Our 14.5 kg aircraft leaves from a rail. The carriage pushes it forward with a round cross bar, 10 mm in diameter, at up to 5 g: 711 N. Design the piece under the belly that takes this push and lets go by itself when the carriage brakes.

Take the belly's outer surface as the datum height, and the middle between two captive M4 threads as the datum along the aircraft. The threads lie on the centreline, 28 mm ahead of the datum and 28 mm behind it, and open downward. The bar's centre runs 20 mm below the belly, level and square to the flight direction. It must not drop out while it pushes.

The piece stays on in flight, so keep it narrow. It gets wet grass and grit. 60 a year.

The bar must be held up and down but be free to leave aft, so the hook is a plate on edge with a slot open to the rear. The slot is 10.5 mm high, and its round end seats the bar at the datum. Nearly 6 mm of metal under it keeps the bar from dropping.

I laser-cut it from 8 mm 6061 aluminium. That thickness is set by the screws: their 7 mm heads need a seat, and the 4.5 mm holes drilled through the foot leave 1.75 mm each side. The foot is 72 mm long and 8 mm deep.

The push acts 20 mm below the belly and tries to pull the rear end down. About the foot's front edge, 64 mm from the rear screw, that screw takes some 222 N, easy for M4. The front edge bears on the belly with the same force, so the weakest section is the foot at the front screw's hole, 8 mm behind that edge: the 3.5 × 8 mm left there sees some 48 MPa in bending, against the 240 MPa at which the sheet, bought as 6061-T6, yields. The section ahead of the slot's end, about 14 × 8 mm and 4 mm above the bar's centre, sees some 10 MPa.

CAD program (build123d, mm):

```python
"""Launch hook, drawn lying on its side: x points aft from the middle between the screws, y up from the belly's surface, z across the aircraft."""

from build123d import *

PLY = 3
M4_CLEAR = 4.5
HOOK = 8
HOOK_FOOT = 8
HOOK_SCREWS = ((0, -28), (0, 28))
HOOK_OUTLINE = ((-36, 0), (36, 0), (36, -HOOK_FOOT), (20, -HOOK_FOOT), (20, -31), (-10, -31), (-22, -HOOK_FOOT), (-36, -HOOK_FOOT))
HOOK_SLOT, HOOK_SLOT_Z = 10.5, -20  # open aft, for the 10 mm bar of a launch rail's carriage
ALONG_Y = Rot(-90, 0, 0)
ON_BASE = (Align.CENTER, Align.CENTER, Align.MIN)
CUT = Mode.SUBTRACT


def rounds(places, d, low, high, mode=Mode.ADD):
    """Bosses or pins along z of each place."""
    with Locations(*(place * Pos(0, 0, low) for place in places)):
        Cylinder(d / 2, high - low, align=ON_BASE, mode=mode)


def holes(places, d, low, high):
    rounds(places, d, low, high, CUT)


def plate(sketch, thickness=PLY):
    with BuildPart() as part:
        extrude(sketch, thickness / 2, dir=(0, 0, 1), both=True)
    return part.part


def hook_outline():
    with BuildSketch() as side:
        Polygon(*HOOK_OUTLINE, align=None)
        with Locations((20, HOOK_SLOT_Z)):
            SlotCenterToCenter(40, HOOK_SLOT, mode=CUT)
        fillet(side.vertices().filter_by_position(Axis.Y, -40, -1).filter_by(lambda corner: abs(corner.X) > 5), 1.5)
    return side.sketch


with BuildPart() as hook:
    add(plate(hook_outline(), HOOK))
    holes([Pos(y, 0) * ALONG_Y for _, y in HOOK_SCREWS], M4_CLEAR, -HOOK_FOOT, 0)

result = hook.part
```
